- The joint: a cast belt cover on the side of a robot's wrist, which must reach IP65 against coolant and dust.
- Datum: the wrist's tilt axis, x forward, z up, mm.
- Outline of both rims: a slot of radius 66 with its centres at x −224 and 0, swelling to radius 80 about the datum, blended with R60 on the cover and R10 on the housing.
- The cover's wall is 4.5 thick; the housing's face is flat, with a recess of radius 69.5 about the datum for the tilt reducer.
- M4 screws at (−284, 0), (−195, ±60), (−80, ±60) and (48.2, ±57.5).
- A toothed belt runs inside.
- The cover comes off whenever the belt is tensioned.
- 400 a year, and spares.

The cover is removed for every belt adjustment, so the seal has to be a loose, cheap piece and not sealant. It is cut from 1 mm NBR sheet, which resists coolant and oil.

The frame follows the cover's rim 0.3 mm inside its edge, so no rubber shows after painting tolerances, save at the two blends. There the housing's edge lies up to 1.6 mm inside the cover's: up to 1.3 mm of rubber overhangs it, and about 2.9 mm of the cover's wall still presses rubber on metal. It is 5.2 mm wide, a little more than the cover's 4.5 mm wall; a small shift in fitting still leaves nearly all of the wall on rubber.

At each screw the frame grows into a pad of 8 mm radius, trimmed to the outline. The hole is 4.5 mm. Water that creeps under a screw's head can still reach its blind thread, but the pad round the hole keeps it out of the cover. The two front pads hang 2.5 mm over the reducer's recess, which leaves 3.25 mm of rubber on metal between hole and recess.

Tightened, the gasket is 0.8 mm thick, a squeeze of 20%. The widest gap between screws is 128 mm, along the flank beside the tilt axis. Pressure is lowest there, and the blend narrows the seal, so a spray test should look at that stretch first.

CAD program (OpenSCAD, mm):

```openscad
// Far gasket, drawn flat: x is the brief's x, y is the brief's z, and the thickness runs along the program's z.

$fn = 96;

CLEARANCE_M4 = 4.5;
GASKET = 1;
HOUSING_R = 66;
HOUSING_REAR = -224;
CHEEK_R = 80;
CHEEK_FILLET = 60;
COVER_WALL = 4.5;

function polar(r, degrees) = r * [cos(degrees), sin(degrees)];

// Points about c, one per degree or closer
function arc(c, r, from, to) =
    let (n = ceil(abs(to - from)))
    [for (i = [0:n]) c + polar(r, from + (to - from) * i / n)];

// The rim in the brief's x and z, moved inward by `shrink`. It swells about the tilt axis.
module cheek_outline(shrink = 0) {
    fillet_y = HOUSING_R + CHEEK_FILLET;
    fillet_x = -sqrt(pow(CHEEK_R + CHEEK_FILLET, 2) - pow(fillet_y, 2));
    blend = atan2(fillet_y, fillet_x);  // where the swell meets its fillet

    polygon(concat(
        arc([0, 0], CHEEK_R - shrink, -blend, blend),
        arc([fillet_x, fillet_y], CHEEK_FILLET + shrink, blend - 180, -90),
        arc([HOUSING_REAR, 0], HOUSING_R - shrink, 90, 270),
        arc([fillet_x, -fillet_y], CHEEK_FILLET + shrink, 90, 180 - blend)
    ));
}

screw_r = HOUSING_R - 6;
cover_screws = [
    [HOUSING_REAR - screw_r, 0],
    for (x = [-195, -80], z = [-screw_r, screw_r]) [x, z],
    for (a = [-50, 50]) polar(CHEEK_R - 5, a)
];

linear_extrude(height = GASKET)
    difference() {
        intersection() {
            union() {
                difference() {
                    cheek_outline(0.3);
                    cheek_outline(COVER_WALL + 1);
                }
                for (p = cover_screws)
                    translate(p) circle(r = 8);
            }
            cheek_outline(0.2);
        }
        for (p = cover_screws)
            translate(p) circle(d = CLEARANCE_M4);
    }
```
